This is the front cover of a toy truck's gearmotor. It mounts the motor and bears its output. Depths run back from the mounting plane, 0.1 mm in front of the cover's face.

- Beams are pinned to the face at up to four points, on a 16 mm radius, 90° apart. One of the truck's three motors has only two pins, opposite each other. Each pin reaches 8 mm deep and needs a 4.9 mm hole, a 6.1 x 0.8 mm counterbore, and space for its lip to spring out below 7.1 mm.
- The output shaft tapers from 8.0 mm at 8.15 mm deep to 7.8 mm at the face. A 21.5 mm disc lies behind it.
- The rear case, 37.2 mm across, meets the cover at 9.2 mm. Two 2.2 mm tapping screws come through it, on a 21.6 mm radius, opposite each other and midway between pins, and reach 7 mm into the cover.
- The ring gear has four keys, 4 mm wide, standing 2 mm past that joint, 25° round from the pins, anticlockwise seen from the front. They lie between 15.25 and 18.45 mm from the axis.

Output: 0.21 N m, 260 rpm, 20 N side load. Grit must not reach the gears. 60,000 a year.

Grit decides the pin holes. A through hole would lead straight to the gears, so each is blind, with a 1 mm floor. The pin's lip still needs room to spring out, and a slot 1.1 mm high gives it that. The slot opens only to the outside, where a mould slide forms it.

The cover is ABS with a 1.5 mm face and wall. Blocks 8.8 mm wide carry the pin holes, and their torque load is light: 0.21 N m / 16 mm / 4 is about 3 N a pin, and about 7 N where only two are fitted.

The output's bearing is a boss 7.9 mm long. Its bore tapers the same way as the shaft, so the clearance stays near 0.24 mm along its length. The boss stops 0.15 mm in front of the disc.

Two ears take the screws in blind 1.8 mm pilot holes, 7.8 mm deep. Four notches fit the ring gear's keys, which centre the cover and carry the reaction torque.

The model, in build123d:

```python
"""Motor cap. z = 0 is the mounting plane, and depth runs towards -z; the cap's face lies at z = -0.1."""

import math
from functools import cache
from build123d import *

PITCH = 8  # one stud; every hole, pin and axle mates with the 8 mm studless building standard
THICK = 7.8  # along a hole
WIDE = 7.5  # across a beam
HOLE = 4.9
COUNTERBORE = 6.1
COUNTERBORE_DEEP = 0.8
DRAFT = 0.6  # degrees
SLOPE = math.tan(math.radians(DRAFT))
HALF = THICK / 2
SHOULDER = HALF - COUNTERBORE_DEEP  # where a pin's lip catches
MOTOR_D = 37.2
MOTOR_SEAM = -9.2  # between cap and shell
MOTOR_WALL = 1.5
MOTOR_HOLES = 2 * PITCH  # radius of the four pin holes
MOTOR_WELL = (8.8, 1)  # each pin hole is blind, so that no grit reaches the gears: its block's width, and its floor
MOTOR_LUG = {"at": 21.6, "d": 5.6, "thick": 2.5, "angles": (135, 315)}  # two screws close the case
SOCKET = 8
PLANET_FACE = 2.6
STAGE_Z = (-16.8, -12.4)  # underside of the fast and of the slow planets
CARRIER_DISC = 1.5
RING_D = 33.7
RING_KEY = (4, 2, 25)  # four keys centre the ring, the shell and the cap on one another: wide, deep in each, degrees from a pin hole
TAPPING = {"d": 2.2, "pilot": 1.7, "clear": 2.4, "head": 4.2, "high": 1.8, "long": 9.5}
Z = Vector(0, 0, 1)


def turned(outline):
    """A body of revolution about z from (radius, z) corners."""
    with BuildPart() as body:
        with BuildSketch(Plane.XZ):
            with BuildLine():
                Polyline(outline, close=True)
            make_face()
        revolve(axis=Axis.Z)
    return body.part


def tapered(d, wide_at, narrow_at):
    """A round boss or core with draft, d across at its wide end."""
    return turned([(0, wide_at), (d / 2, wide_at), (d / 2 - SLOPE * abs(wide_at - narrow_at), narrow_at), (0, narrow_at)])


def drafted(sketch, wide_at, *narrow_at):
    """A sketch on z = wide_at, drawn with draft to one or two other heights."""
    with BuildPart() as body:
        for z in narrow_at:
            extrude(Plane.XY.offset(wide_at) * sketch, abs(z - wide_at), dir=Z if z > wide_at else -Z, taper=DRAFT)
    return body.part


@cache
def side_hole(inner=-3.3, outer=4):
    """A pin hole that one core forms, from +z."""
    mouth = COUNTERBORE / 2 - 0.02
    return turned([(0, inner), (HOLE / 2, inner), (HOLE / 2 + SLOPE * (SHOULDER - inner), SHOULDER), (mouth, SHOULDER), (mouth + 2 * SLOPE * (outer - SHOULDER), outer), (0, outer)])


def arm_outline(start, end):
    with BuildSketch() as outline:
        middle = Location(((start[0] + end[0]) * PITCH / 2, (start[1] + end[1]) * PITCH / 2), 90 * (start[1] != end[1]))
        with Locations(middle):
            if start == end:
                Circle(WIDE / 2)
            else:
                SlotCenterToCenter(math.dist(start, end) * PITCH, WIDE)
    return outline.sketch


CAP_UNDER = -0.1 - MOTOR_WALL


def lug_outline():
    """The ear for one screw, on +x."""
    root = MOTOR_D / 2 - 1
    with BuildSketch() as outline:
        with Locations((MOTOR_LUG["at"], 0)):
            Circle(MOTOR_LUG["d"] / 2)
            Rectangle(MOTOR_LUG["at"] - root, MOTOR_LUG["d"], align=(Align.MAX, Align.CENTER))
    return outline.sketch


LUGS = [Rot(0, 0, angle) for angle in MOTOR_LUG["angles"]]


def lip_window(reach=MOTOR_D / 2 + PITCH):
    """Room for a pin's lip under the hole on +x; it opens to the outside only."""
    low, start = MOTOR_SEAM + MOTOR_WELL[1], MOTOR_HOLES - COUNTERBORE / 2
    with BuildPart() as window:
        with Locations((start, 0, low)):
            Box(reach - start, COUNTERBORE, -PITCH / 2 - SHOULDER - low, align=(Align.MIN, Align.CENTER, Align.MIN))
    return window.part


def ring_keys(play=0.0, beyond=0.0):
    with BuildSketch() as keys:
        with PolarLocations(RING_D / 2, 4, start_angle=RING_KEY[2]):
            Rectangle(2 * MOTOR_WALL + 0.2 + beyond, RING_KEY[0] + play)
    return keys.sketch


with BuildPart() as cap:
    add(tapered(MOTOR_D, CAP_UNDER, -0.1))
    add(tapered(MOTOR_D, CAP_UNDER, MOTOR_SEAM))
    with Locations(LUGS):
        add(drafted(lug_outline(), CAP_UNDER, MOTOR_SEAM, -0.1))
        add(Pos(MOTOR_LUG["at"], 0) * tapered(TAPPING["pilot"] + 0.1, MOTOR_SEAM, CAP_UNDER + 0.2), mode=Mode.SUBTRACT)
    with BuildSketch(mode=Mode.PRIVATE) as hollow:
        Circle(MOTOR_D / 2 - MOTOR_WALL)
        with PolarLocations(MOTOR_HOLES, 4):
            RectangleRounded(MOTOR_WELL[0], MOTOR_WELL[0], 1.6, mode=Mode.SUBTRACT)
    add(drafted(hollow.sketch, MOTOR_SEAM, CAP_UNDER), mode=Mode.SUBTRACT)
    add(tapered(SOCKET + 2 * MOTOR_WALL, CAP_UNDER, STAGE_Z[1] + PLANET_FACE + CARRIER_DISC + 0.3))
    add(tapered(SOCKET + 0.26, MOTOR_SEAM, 0), mode=Mode.SUBTRACT)
    with PolarLocations(MOTOR_HOLES, 4):
        add(drafted(arm_outline((0, 0), (0, 0)), CAP_UNDER, MOTOR_SEAM, -0.1))
        add(Pos(0, 0, -PITCH / 2) * side_hole(), mode=Mode.SUBTRACT)
    with PolarLocations(0, 4):
        add(lip_window(), mode=Mode.SUBTRACT)
    extrude(Plane.XY.offset(MOTOR_SEAM) * ring_keys(0.16, 2), RING_KEY[1] + 0.1, taper=1, mode=Mode.SUBTRACT)

result = cap.part
```
